- Gives a metal robot palm grip on objects of up to 0.5 kg, and covers openings in it.
- Datum: wrist axis and middle of the hand; u toward the thumb, v toward the fingers.
- Flat of the palm: u within ±19.5 from v = 24 to 55, then within ±33 up to v = 92; beyond that the edges are rounded. Away from the thumb, the palm's corner at (-38, 55.5) is rounded to a radius of 14.
- On the thumb's side the palm is cut back to u = 17 from v = 56 to 77, and widens again by v = 82. The thumb sweeps there.
- To be covered: a motor slot, v = 61 to 71, from u = -19.5 to the cut edge, and two screw recesses at (-17, 80) and (-24.5, 67).
- Left and right palms are mirror images.
- Handled by visitors; wiped clean. Four needed a year.

A flat pad can be turned over, so one shape serves both hands. It is laser-cut from 1 mm NBR sheet, which grips, stands skin grease and wiping, and bends a little to the object. It is glued on, as screws would stand in the grip.

The outline follows the flat of the palm and stops short of its rounded edges, where a glued edge would peel: u = ±32 at the fingers, v = 91 at the front. Toward the wrist it narrows to -17 and 16. On the thumb's side it stays at 16 until v = 80, so the thumb does not rub it.

That covers both screw recesses, and the motor slot except for its last millimetre at the cut edge. The spread motor's screws lie underneath, so they must be tight before the pad goes on.

CAD program (FreeCAD, mm):

```python
"""Palm pad. Flat; it closes the slot of the thumb's turn motor."""

import math

import FreeCAD as App
import Part
from FreeCAD import Vector

GRIP_T = 1  # the palm's rubber pad


def outline(*corners):
    """A face through corners (x, y); a third size rounds that corner."""
    points = [Vector(c[0], c[1], 0) for c in corners]
    ends = []
    arcs = []
    for i, c in enumerate(corners):
        p = points[i]
        if len(c) > 2:
            r = c[2]
            u = (points[i - 1] - p).normalize()
            v = (points[(i + 1) % len(points)] - p).normalize()
            half = u.getAngle(v) / 2
            start = p + u * (r / math.tan(half))
            end = p + v * (r / math.tan(half))
            middle = p + (u + v).normalize() * (r / math.sin(half) - r)
            arcs.append(Part.Arc(start, middle, end).toShape())
            ends.append((start, end))
        else:
            arcs.append(None)
            ends.append((p, p))
    edges = []
    for i, arc in enumerate(arcs):
        edges.append(Part.LineSegment(ends[i - 1][1], ends[i][0]).toShape())
        if arc:
            edges.append(arc)
    return Part.Face(Part.Wire(edges))


PALM_GRIP = [(-17, 36, 3), (16, 36, 3), (16, 80, 1), (32, 80, 3), (32, 91, 3), (-32, 91, 3), (-32, 60, 8), (-17, 60, 1)]

pad = outline(*PALM_GRIP).extrude(Vector(0, 0, GRIP_T))

result = pad
Part.show(result)
```
